A steering gearmotor drives a worm through a coupling and has to be held square to the inside of an aluminium side frame, 6 mm thick, which may be drilled. Distances run inward from the frame's inner face, heights from the worm's axis.

- The motor's face stands at 21. The motor is 16 in diameter and 66 long, weighs 80 g, and has a 7 mm pilot 2 long and two M2 threads on a 13 circle.
- The coupling is 12 in diameter and lies from 1.5 to 15.5. Its M3 set screws, at 4 and 13, must be reached from above with a key.
- Peak torque is 0.65 N·m; the coupling passes no thrust.
- The deck is 8.5 below the axis and the lid 20 above. A wall stands 10.9 to one side, left or right depending on the corner.
- Eight are needed a year.

The set screws call for access from above and the deck leaves little room below, so the mount is an L: a wall for the motor and a roof that reaches to the frame. At eight a year it is milled from 6061-T6.

The wall is 3 mm thick, with a 7 mm hole for the pilot and two 2.4 holes for the M2 screws. It ends 8 below the axis, half a millimetre over the deck. The roof lies 7 to 14 above the axis and so clears the coupling by 1. Two 3.4 holes through it line up with the set screws.

Two M3 threads, 14 apart, enter the roof's end face, and their screws come through the frame from outside. Peak torque loads them with 0.65 / 0.014 = 46 N each. The roof's 7 mm leaves metal round these threads. The width of 21 is symmetrical, so one part fits left and right, 0.4 from the wall.

The model, in CadQuery:

```python
"""Motor mount. z runs outward from the steering motor's face, y up. The roof reaches over the coupling to the frame, with holes for its set screws"""

import cadquery as cq

KING_X = 121
THREAD_PITCH = {2: 0.4, 2.5: 0.45, 3: 0.5, 4: 0.7}
CLEARANCE = {2: 2.4, 2.5: 2.9, 3: 3.4, 4: 4.5}
LEAD_IN = 0.3
SLIP = 0.02
MODULE = 1
WORM_PITCH_D = 12
WORM_L = 13
WORM_END = 2.4
WORM = [(4 - SLIP, 5.5), (6 - SLIP, 26.5), (WORM_PITCH_D + 2 * MODULE, WORM_L, WORM_END), (4 - SLIP, 9.3)]
COUPLING, COUPLING_SCREW, COUPLING_GAP = [(12, 5), (11.6, 4), (12, 5)], 2.5, 0.5  # Oldham: the gearhead gets neither thrust nor side load
STEER_MOTOR = dict(d=16, length=66, head=30, pilot=7, shaft=4, flat=(3, 10), screws=2, pcd=13)
MOUNT_L, MOUNT_W, MOUNT_WALL, MOUNT_ROOF, MOUNT_SCREW_X = 21, 21, 3, (7, 14), 7  # the steering motor's; the roof's heights are above the worm's axis
FRAME_X = 92
FRAME_T = 6
FRAME_IN = FRAME_X - FRAME_T / 2


def length(steps):
    return sum(step[1] for step in steps)


def tapped(body, face, points, d, depth):
    """Blind threads, drilled three pitches deeper."""
    mouths = body.faces(face).workplane(origin=(0, 0, 0)).pushPoints(points)
    threads = mouths.circle(d / 2).extrude(-depth, combine=False)
    drilled = mouths.circle((d - THREAD_PITCH[d]) / 2).extrude(-depth - 3 * THREAD_PITCH[d], combine=False)
    return body.cut(threads).cut(drilled)


WORM_MIDDLE = length(WORM[:2]) + WORM_L / 2
MOUNT_X = FRAME_IN - MOUNT_L - KING_X  # the steering motor's face, from the worm's middle, which lies KING_X from the rover's middle
COUPLING_X = WORM[0][1] - WORM_MIDDLE - COUPLING_GAP - length(COUPLING)
COUPLING_SCREWS = (COUPLING_SCREW, length(COUPLING) - COUPLING_SCREW)
MOUNT_SCREWS = [(s * MOUNT_SCREW_X, sum(MOUNT_ROOF) / 2) for s in (1, -1)]

low, high = MOUNT_ROOF
bottom = -STEER_MOTOR["d"] / 2
roof = cq.Workplane("XY", origin=(0, low, 0)).box(MOUNT_W, high - low, MOUNT_L, centered=(True, False, False))
mount = (
    cq.Workplane("XY", origin=(0, bottom, 0))
    .box(MOUNT_W, high - bottom, MOUNT_WALL, centered=(True, False, False))
    .union(roof)
    .faces("<Z").workplane(origin=(0, 0, 0))
    .hole(STEER_MOTOR["pilot"], MOUNT_WALL)
    .faces("<Z").edges("%CIRCLE").chamfer(LEAD_IN)
    .faces("<Z").workplane(origin=(0, 0, 0))
    .polarArray(STEER_MOTOR["pcd"] / 2, 0, 360, STEER_MOTOR["screws"])
    .hole(CLEARANCE[2], MOUNT_WALL)
)
mount = tapped(mount, ">Z", MOUNT_SCREWS, 3, 7)
mount = (
    mount.faces(">Y").workplane(origin=(0, 0, 0))
    .pushPoints([(0, COUPLING_X - MOUNT_X + z) for z in COUPLING_SCREWS])
    .hole(CLEARANCE[3], high - low)
)

result = mount
```
